Needed: a support inside a thin landing leg, where a bolt would otherwise squeeze the tube flat.
- Leg: aluminium tube, 28 mm outside, 1.5 mm wall.
- The bolt is M5 and crosses the tube through its centre. The near wall has an 8.2 mm hole, the far wall a 5.5 mm hole.
- A flat brace lies against the near side and is clamped there by the bolt.
- Tightening force: up to 3 kN.
- The part is pushed in from the near side before the brace goes on.
- Vibration, rain and crop chemicals.
- Four on each aircraft, 8,000 a year.

The clamping force should run from the brace to the far wall without loading the near one. A bush of 8 mm outside and 5.5 mm bore goes in through the near hole and stops against the inside of the far wall.

Its length needs care, because that inner wall is curved. A flat end touches it first at its rim, not at the centre. With a 0.4 mm chamfer the rim has a radius of 3.6 mm and meets the wall 12.0 mm beyond the tube's centre. Adding the 14 mm to the near outside makes 26.0 mm, so the other end comes level with the surface on which the brace lies.

At the near end the chamfer leaves 17 mm², and 3 kN gives 177 MPa, which 6061-T6 bears. At the far end only two spots of the rim touch at first, one on each side of the bolt, and they yield. Sunk in by 0.3 mm they cover about 8 mm², and 3 kN gives some 390 MPa, about the bearing yield strength of 6061-T6. The near wall is then pressed in by up to the same 0.3 mm and takes part of the force. Reckoned as a ring of 13.25 mm mean radius, the tube bends to 1.07 × 69,000 × 1.5 × 0.3 / 13.25² = 190 MPa, below its yield of 240 MPa, so it springs and is not squeezed flat.

The bush is turned from bar, which holds the length and cuts both chamfers; they also ease it into the hole.

The part in CadQuery (millimetres):

```python
"""Leg sleeve."""

import math
import cadquery as cq

BUSH_LEAD = 0.4
LEG_D = 28
LEG_WALL = 1.5
CRUSH_D = 8

CLEAR = {2.5: 2.9, 3: 3.4, 4: 4.5, 5: 5.5, 6: 6.6, 8: 9}


def crush_length(tube):
    """From a tube's near outside to its far inside."""
    return round(tube / 2 + math.sqrt((tube / 2 - LEG_WALL) ** 2 - (CRUSH_D / 2 - BUSH_LEAD) ** 2), 1)


def crush_sleeve(tube):
    return (
        cq.Workplane("XY")
        .circle(CRUSH_D / 2)
        .extrude(crush_length(tube))
        .edges("%CIRCLE")
        .chamfer(BUSH_LEAD)
        .faces(">Z")
        .workplane()
        .hole(CLEAR[5])
    )


result = crush_sleeve(LEG_D)
```
